The underside of a parcel robot needs a V-0 cover that tag-reader signals can pass, 2,000 a year. From the floor under the axle's middle (x rearward, in mm), it hangs from M4 nuts in a plate 16 up at (−200, ±72), (−112, ±164), (112, ±166) and (200, ±72), stays 8 off the floor, carries a reader board 21 up on a 42 × 54 screw pattern, and clears 72 mm wheels outside y = ±167, castors sweeping 63 mm circles at x = ±182, and dock jaws of 40 × 16 at the tail (y = ±80, 36 up), and holds a snap-in switch (rim 21 × 15, cut-out 19.2 × 13) at x = 88, 38 up on the right. It meets an upper shell, 468 × 372 at 70 up and narrowing upward by 1°, with ends of 234 radius about the axle's middle, corners of 80 radius and 3 mm walls thinned to a 1.2 mm lip over the lowest 5, along a seam at 92, 88, 71, 54, 48, 49, 55, 64, 74, 79, 77, 70, 60, 53, 48, 49, 52, 56 and 57 up, every 10° from tail to nose.

A curved tub with bosses and openings calls for injection moulding at this volume. PC-ABS is tough, comes in a V-0 grade and does not screen the reader.

The floor is 2.5 mm thick and lies 10 mm above the table. The flanks are 3 mm and rise outward to the upper shell's skin, so both meet flush along the whole seam.

Behind the seam stands a tongue 5 mm high, 1.5 mm thick at its foot and 1.0 to 1.3 mm at its tip. It lines up the shells, takes side knocks and keeps dust out of the seam, but it stops at the wheel notches, which are open to the inside.

Eight bosses reach up to the plate. Their screw heads lie sunk in the belly, and the 5 mm holes leave play for shrinkage. Four slim bosses carry the reader.

The wheel notches are about 83 mm wide at axle height and leave over 5 mm on each side of the tyre. The castors get 68 mm openings.

The mould parts along the seam. One slide forms the switch's flat seat and cut-out, another both 44 × 20 mm dock openings.

CAD program (build123d, mm):

```python
"""Lower shell."""

import math
from functools import cache
from build123d import *

SPIN_R, HALF_WIDTH, CORNER_R = 234, 186, 80
WAIST_Z, DRAFT = 70, 1  # the upper shell has the full plan at this height; the lower one's flank rises from the belly to the seam, so the two meet flush
DECK_Z = 126
SHOULDER_R = 20
BELLY_Z, BELLY_R, BELLY_INSET, LOWER_WALL = 10, 6, 2, 2.5
FLANK_FROM, FLANK_WALL = 17, 3
SEAM_Z = [92, 88, 71, 54, 48, 49, 55, 64, 74, 79, 77, 70, 60, 53, 48, 49, 52, 56, 57]  # each 10 degrees from tail to nose
SEAM_GAP = 0.4
STEP_H, STEP_WALL, STEP_PLAY = 5, 1.2, 0.3  # along the seam, except at the wheel notches, a tongue of the lower shell stands behind the upper one's lip
NOTCH_W, NOTCH_Y, NOTCH_RETURN_Y, NOTCH_EDGE = 83, 165, 170, 3
ROOT_R = 0.8
PILOT_D, PILOT_BOSS_D = 2.3, 6.2  # for 2.9 tapping screws
SHEET_T = 2
CHASSIS_Z = 16
CHASSIS_T = 3
BASE_Z = CHASSIS_Z + CHASSIS_T
BELLY_SCREWS = [(x, s * y) for x, y in ((-200, 72), (-112, 164), (112, 166), (200, 72)) for s in (-1, 1)]
STANDOFF_L = 10
BELLY_HOLE = 5
CASTOR_X = 182
CASTOR_CUT_D = 68
CELL = (106, 116, 22)
CELL_AT = (90, -12)
PAD_FITTED = 2
CLAMP_Z = BASE_Z + 2 * PAD_FITTED + 2 * CELL[2]  # top of the padded battery, whose clamp carries the power board; it shapes nothing here
INSULATOR_L = 16
BUS_Z = BASE_Z + INSULATOR_L + SHEET_T
CONTACT_Y = 80
CONTACT_TERMINAL_X = 152
MOUTH, MOUTH_R, MOUTH_FROM = (44, 20), 4, 190
SWITCH_X, SWITCH_Z, SWITCH_CUT = 88, 38, (19.4, 13)  # in the right side, within the wheel caps and the spin circle
SWITCH_SEAT, SWITCH_SEAT_INSET = (23, 17), 1.5  # a flat, sunk seat for its rim
SWITCH_FACE = Plane((SWITCH_X, HALF_WIDTH - SWITCH_SEAT_INSET, SWITCH_Z), x_dir=(1, 0, 0), z_dir=(0, 1, 0))
BOARDS = {
    "Power board": ((CELL_AT[0], -19, CLAMP_Z + STANDOFF_L), (112, 128), (100, 76)),
    "Drive board": ((-134, -87, CHASSIS_Z + STANDOFF_L), (86, 104), (76, 94)),
    "Controller board": ((-134, 95, CHASSIS_Z + STANDOFF_L), (86, 88), (76, 78)),
    "Reader board": ((0, 0, 21), (52, 64), (42, 54)),
}
ON_BASE = (Align.CENTER, Align.CENTER, Align.MIN)
HANGING = (Align.CENTER, Align.CENTER, Align.MAX)


def grid(pitch, at=(0, 0)):
    """The four corners of a rectangle."""
    return [(at[0] + i * pitch[0] / 2, at[1] + j * pitch[1] / 2) for i in (-1, 1) for j in (-1, 1)]


def ring(diameter, count, start=0, at=(0, 0)):
    """Points evenly spaced on a circle."""
    turns = [math.radians(start + 360 * k / count) for k in range(count)]
    return [(at[0] + diameter / 2 * math.cos(a), at[1] + diameter / 2 * math.sin(a)) for a in turns]


def board_holes(name, placed=True):
    at, _, pitch = BOARDS[name]
    return grid(pitch, at if placed else (0, 0))


def downward(z):
    return Plane((0, 0, z), x_dir=(1, 0, 0), z_dir=(0, 0, -1))


CONTACTS = [(CONTACT_TERMINAL_X, s * CONTACT_Y) for s in (-1, 1)]  # the charging blades behind the dock openings: minus, plus; only their y is used here


def plan(inset):
    """The body's outline from above, so far inside the widest line."""
    with BuildSketch() as outline:
        Circle(SPIN_R - inset, mode=Mode.ADD)
        Rectangle(3 * SPIN_R, 2 * (HALF_WIDTH - inset), mode=Mode.INTERSECT)
        fillet([v for v in outline.vertices() if abs(v.Y) > 1], CORNER_R - inset)
    return outline.sketch


@cache
def dome(inset):
    """The upper shell's skin, or a layer so far under it."""
    start = min(SEAM_Z) - 10 - inset
    with BuildPart() as skin:
        with BuildSketch(Plane.XY.offset(start)):
            add(plan(inset - (WAIST_Z - start) * math.tan(math.radians(DRAFT))))
        extrude(amount=DECK_Z - inset - start, taper=DRAFT)
        fillet(skin.faces().sort_by(Axis.Z)[-1].edges(), SHOULDER_R - inset)
    return skin.part


@cache
def past_seam(side):
    """All that lies round the body above (1) or below (-1) the wavy seam, with the seam's gap."""
    heights = [z - side * SEAM_GAP / 2 for z in SEAM_Z + SEAM_Z[-2:0:-1]]
    rails = [Edge.make_spline([Vector(*p, z) for p, z in zip(ring(d, len(heights)), heights)], periodic=True, parameters=list(range(len(heights) + 1))) for d in (SPIN_R, 4 * SPIN_R)]
    return Solid.extrude(Face.make_surface_from_curves(*rails), (0, 0, side * 2 * DECK_Z))


def flank(at, z):
    """How far inside the widest line the lower shell's skin lies, at this place of the plan and this height."""
    seam = past_seam(1).find_intersection_points(Axis((at.X, at.Y, 0), (0, 0, 1)))[0][0].Z + SEAM_GAP / 2
    at_seam = (seam - WAIST_Z) * math.tan(math.radians(DRAFT))
    return BELLY_INSET + (at_seam - BELLY_INSET) * (z - FLANK_FROM) / (seam - FLANK_FROM)


@cache
def tub(wall, floor):
    """The lower shell's skin, or the layer behind a wall and a floor so thick."""
    top, steps = max(SEAM_Z) + 2 * STEP_H + floor, [k / 10 for k in range(11)]
    with BuildPart() as skin:
        with BuildSketch(downward(FLANK_FROM)):
            add(plan(BELLY_INSET + wall))
        extrude(amount=FLANK_FROM - BELLY_Z - floor, taper=DRAFT)
        fillet(skin.faces().sort_by(Axis.Z)[0].edges(), BELLY_R - floor)
        with BuildSketch(Plane.XY.offset(FLANK_FROM)):
            add(plan(BELLY_INSET + wall))
        with BuildSketch(Plane.XY.offset(top)):
            with BuildLine():
                for edge in plan(0).edges():
                    Spline(*[edge @ u + (edge % u).rotate(Axis.Z, 90) * (wall + flank(edge @ u, top)) for u in steps])
            make_face()
        loft(ruled=True)
    return skin.part


@cache
def past_tongue():
    """All that lies above the lower shell's stepped rim."""
    with BuildPart() as above:
        add(past_seam(1))
        add(dome(STEP_WALL + STEP_PLAY), mode=Mode.SUBTRACT)
        add(Pos(0, 0, STEP_H) * past_seam(1))
    return above.part


def notches(grow, start):
    """The two wheel notches, from so far off the middle outward."""
    with BuildPart() as cut:
        with BuildSketch(Plane.XY.offset(BELLY_Z - 5)):
            with Locations((0, start + 25), (0, -start - 25)):
                Rectangle(NOTCH_W + 1.4 + 2 * grow, 50)
        extrude(amount=max(SEAM_Z) + 20, taper=DRAFT)
    return cut.part


def floor_bosses():
    """Seats for chassis and reader, with rounded roots."""
    floor = BELLY_Z + LOWER_WALL
    with BuildPart() as bosses:
        with Locations((0, 0, floor)):
            Box(2 * SPIN_R, 2 * HALF_WIDTH, 1, align=HANGING)
        for places, d, top in ((BELLY_SCREWS, 15, CHASSIS_Z), (board_holes("Reader board"), PILOT_BOSS_D, BOARDS["Reader board"][0][2])):
            with Locations(*[(x, y, floor) for x, y in places]):
                Cone(d / 2 + 0.25, d / 2, top - floor, align=ON_BASE)
        fillet(bosses.edges().filter_by(GeomType.CIRCLE).group_by(Axis.Z)[0], ROOT_R)
    return bosses.part


@cache
def lower_room():
    """The room inside the lower shell, with the holes through its floor and the wheel notches."""
    floor = BELLY_Z + LOWER_WALL
    with BuildPart() as room:
        add(tub(FLANK_WALL, LOWER_WALL))
        add(notches(LOWER_WALL, NOTCH_RETURN_Y), mode=Mode.SUBTRACT)
        add(floor_bosses(), mode=Mode.SUBTRACT)
        with Locations(*[(x, y, floor) for x, y in board_holes("Reader board")]):
            Cylinder(PILOT_D / 2, 20, align=ON_BASE)
        with Locations(*[(x, y, CHASSIS_Z) for x, y in BELLY_SCREWS]):
            Cylinder(BELLY_HOLE / 2, 8)
        with BuildSketch(downward(floor + 0.5)):
            with Locations((-CASTOR_X, 0), (CASTOR_X, 0)):
                Circle(CASTOR_CUT_D / 2)
        extrude(amount=5, taper=2)
    return room.part


@cache
def lower_outside():
    with BuildPart() as outside:
        add(tub(0, 0))
        add(notches(0, NOTCH_Y), mode=Mode.SUBTRACT)
        upright = [e for e in outside.edges() if abs(e.center().X) < NOTCH_W and abs(e.center().Y) > NOTCH_RETURN_Y and e.bounding_box().size.Z > 2 * BELLY_R]
        fillet(upright, NOTCH_EDGE)
        with Locations(*[(x, y, BELLY_Z) for x, y in BELLY_SCREWS]):  # screw heads lie sunk
            Cone(5.4, 5.1, CHASSIS_Z - LOWER_WALL - BELLY_Z, align=ON_BASE, mode=Mode.SUBTRACT)
    return outside.part


def switch_cut():
    with BuildPart() as cut:
        with Locations((SWITCH_X, HALF_WIDTH + 22, SWITCH_Z)):
            Box(SWITCH_CUT[0], 60, SWITCH_CUT[1])
        with BuildSketch(SWITCH_FACE):
            RectangleRounded(*SWITCH_SEAT, 2)
        extrude(amount=50, taper=-DRAFT)
    return cut.part


def mouths():
    """The two openings in the tail for the dock's jaws."""
    with BuildPart() as cut:
        with BuildSketch(Plane.YZ.offset(MOUTH_FROM)):
            with Locations(*[(y, BUS_Z - SHEET_T / 2) for _, y in CONTACTS]):
                RectangleRounded(*MOUTH, MOUTH_R)
        extrude(amount=SPIN_R + 50 - MOUTH_FROM, taper=-0.5)
    return cut.part


with BuildPart() as shell:
    add(lower_outside())
    add(past_tongue(), mode=Mode.SUBTRACT)
    add(lower_room(), mode=Mode.SUBTRACT)
    add(switch_cut(), mode=Mode.SUBTRACT)
    add(mouths(), mode=Mode.SUBTRACT)

result = shell.part
```
